This is the fixed half of a drone's propeller motor, needed 1,600 times a year. Measured up from the mount's top face, it carries a stator of 60 mm bore from z = 10 to 30, whose coils stand out 2.5 mm at each end, and two 6001 bearings (12 × 28 × 8 mm) whose outer faces lie at z = -1.5 and 31; the lower one takes 230 N of upward pull, and the upper one must slide on a wave washer 1 mm high. The mount has a pocket 56 mm across and 10 mm deep, M4 screws from below at (±20, ±30) and a channel for the three phase leads, each 4 mm thick, toward -x. The spinning bell comes down to z = 7 outside the stator and to z = 34 over the hub, motor torque peaks at 9 N m, and the coils need cooling in air of 45 °C.

Two bearing seats, a stator seat and a spigot must share one axis, so the base is turned from 6061 bar, which also leads the coils' heat into the mount.

The lower seat is a press fit, 0.01 mm under the bearing. Its shoulder is above the bearing, so the propeller's pull goes into solid metal and not into the fit. The upper seat is 28.03 mm, so that bearing can slide on its washer.

The stator is bonded on a 59.96 mm hub and rests on a shoulder at z = 10. The flange is 84 mm across and 6 mm thick, which leaves 1.5 mm under the coils and gives the M4 threads their length. A 55.9 mm spigot centres it in the pocket.

Six 10 mm holes through the hub let air past and save weight, with 2.5 mm left round the lower bearing. A 14 mm notch in the flange passes the leads.

The part in CadQuery (millimetres):

```python
"""Motor base. The mount's top face, the brief's z = 0, lies at z = 37 here."""

import cadquery as cq

MOUNT_TOP = 37
MOUNT_POCKET_D = 56
MOTOR_SCREWS = [(x, y) for x in (-20, 20) for y in (-30, 30)]
BIG_BEARING = (12, 17.1, 28, 8)  # 6001-2RS with C3 clearance: bore, inner ring, outside, width
BEARING_PRESS = 0.01
BASE_SEAT_R = (BIG_BEARING[2] - BEARING_PRESS) / 2
FLOAT_SEAT_R = (BIG_BEARING[2] + 0.03) / 2
BEARING_SPRING = (22, 27.5, 1)
BASE_D, BASE_Z, BASE_HUB_TOP, BASE_BOTTOM = 84, (MOUNT_TOP, 43), 68, 35.5
FLOAT_SEAT_Z = BASE_HUB_TOP - BIG_BEARING[3] - BEARING_SPRING[2]
BASE_BORE, BASE_HOLE_R, BASE_HOLE_D, BASE_NOTCH, BASE_NOTCH_R = 24, 21.5, 10, 14, 32
STATOR_BORE = 60
STATOR_Z = (47, 67)

MOTOR_BASE = [(BASE_SEAT_R + 0.5, BASE_BOTTOM), (MOUNT_POCKET_D / 2 - 0.45, BASE_BOTTOM), (MOUNT_POCKET_D / 2 - 0.05, BASE_BOTTOM + 0.4), (MOUNT_POCKET_D / 2 - 0.05, BASE_Z[0]),
              (BASE_D / 2, BASE_Z[0]), (BASE_D / 2, BASE_Z[1]), (STATOR_BORE / 2 + 1.5, BASE_Z[1]), (STATOR_BORE / 2 + 1.5, STATOR_Z[0]), (STATOR_BORE / 2 - 0.02, STATOR_Z[0]),
              (STATOR_BORE / 2 - 0.02, BASE_HUB_TOP - 0.5), (STATOR_BORE / 2 - 0.52, BASE_HUB_TOP), (FLOAT_SEAT_R + 0.5, BASE_HUB_TOP),
              (FLOAT_SEAT_R, BASE_HUB_TOP - 0.5), (FLOAT_SEAT_R, FLOAT_SEAT_Z), (BASE_BORE / 2, FLOAT_SEAT_Z),
              (BASE_BORE / 2, BASE_BOTTOM + BIG_BEARING[3]), (BASE_SEAT_R, BASE_BOTTOM + BIG_BEARING[3]), (BASE_SEAT_R, BASE_BOTTOM + 0.5)]

base = cq.Workplane("XZ").polyline(MOTOR_BASE).close().revolve(360, (0, 0), (0, 1))

air_holes = cq.Workplane("XY").polarArray(BASE_HOLE_R, 0, 360, 6).circle(BASE_HOLE_D / 2).extrude(100)
base = base.cut(air_holes)

# phase leads
notch = (
    cq.Workplane("XY")
    .box(30, BASE_NOTCH, 50, centered=(True, True, False))
    .edges("|Z")
    .fillet(3.5)
    .translate((-BASE_NOTCH_R - 15, 0, 0))
)
base = base.cut(notch)

screw_holes = cq.Workplane("XY").pushPoints(MOTOR_SCREWS).circle(4 / 2).extrude(50)
base = base.cut(screw_holes)

result = base
```
